Needed: the captive screw that holds a drive bay in a server, 20,000 a year. Distances are from the end face of its sleeve, on which the driven screw's head lands.

- Sleeve: 3.3 mm bore, widened to 5 mm for the first 12 mm; end face 8.6 mm across. The chassis begins at 26.6 mm, with an M3 x 0.5 thread.
- Driven, the tip must enter the chassis by 4 mm or more. Drawn back 5 mm, it must not stand out of the sleeve.
- A spring of 3.8 mm inside diameter sits round the shank and pushes on the head.
- A plastic knob with a 9 mm bore over the sleeve is fixed to the head. It must neither turn nor pull off.
- Tightened by hand to about 0.3 N·m; a T10 driver must also fit.

The length follows from two positions. At 31 mm under the head, the tip enters the chassis by 4.4 mm when driven, and lies 0.6 mm inside when drawn back.

It is headed from C10C wire, thread rolled and zinc plated. Rolling M3 starts from a 2.68 mm blank, and the shank stays at that size, which clears the spring. Only the last 8 mm are threaded. Head and crown hold 151 mm³, which is 10 diameters of 2.68 mm wire, and two blows upset only about 4.5. So the wire is 3.6 mm, of which they take 4.1 diameters, and the shank is extruded down to 2.68 mm in two steps, each taking 26% of the section.

The 7.6 mm head lands on the sleeve round its 5 mm bore. Hand torque gives about 0.3 / (0.2 x 0.003) = 500 N, so 500 / 25.7 mm² = 19 MPa on that face. The clamp load thus stays in steel.

Above the head, a 5.8 mm crown leaves a step on which the knob pushes. A knurl stops the knob from turning; its hold against a pull is to be tested. The six-lobe recess is in the crown's end, 1.2 mm deep.

CAD program (FreeCAD, mm):

```python
"""Thumb screw. The knurl round its head is drawn plain."""

import FreeCAD as App
import Part
from FreeCAD import Vector
from math import cos, radians, sin

M3 = 3
M3_BLANK = 2.68
SCREW_L = 31
SCREW_THREAD = 8
HEAD_D, HEAD_H, CROWN_D, CROWN_H = 7.6, 2.4, 5.8, 1.8
TORX_OUT, TORX_IN, TORX_DEPTH = 2.8, 2, 1.2  # six-lobe recess, ISO 10664 No. 10


def polar(radius, angle):
    return radius * cos(radians(angle)), radius * sin(radians(angle))


def lobes():
    """Outline of the six-lobe recess."""
    return [polar((TORX_OUT if k % 4 < 2 else TORX_IN) / 2, 15 * k - 7.5) for k in range(24)]


def polygon_face(points):
    return Part.Face(Part.makePolygon(points + points[:1]))


start, top = SCREW_THREAD - SCREW_L, HEAD_H + CROWN_H
profile = [
    (0, -SCREW_L),
    (M3 / 2 - 0.4, -SCREW_L),
    (M3 / 2, 0.4 - SCREW_L),
    (M3 / 2, start),
    (M3_BLANK / 2, start),
    (M3_BLANK / 2, 0),
    (HEAD_D / 2, 0),
    (HEAD_D / 2, HEAD_H),
    (CROWN_D / 2, HEAD_H),
    (CROWN_D / 2, top),
    (0, top),
]

screw = polygon_face([Vector(x, 0, z) for x, z in profile]).revolve(
    Vector(0, 0, 0), Vector(0, 0, 1), 360
)
recess = polygon_face([Vector(x, y, top) for x, y in lobes()]).extrude(
    Vector(0, 0, -TORX_DEPTH)
)

result = screw.cut(recess)
Part.show(result)
```
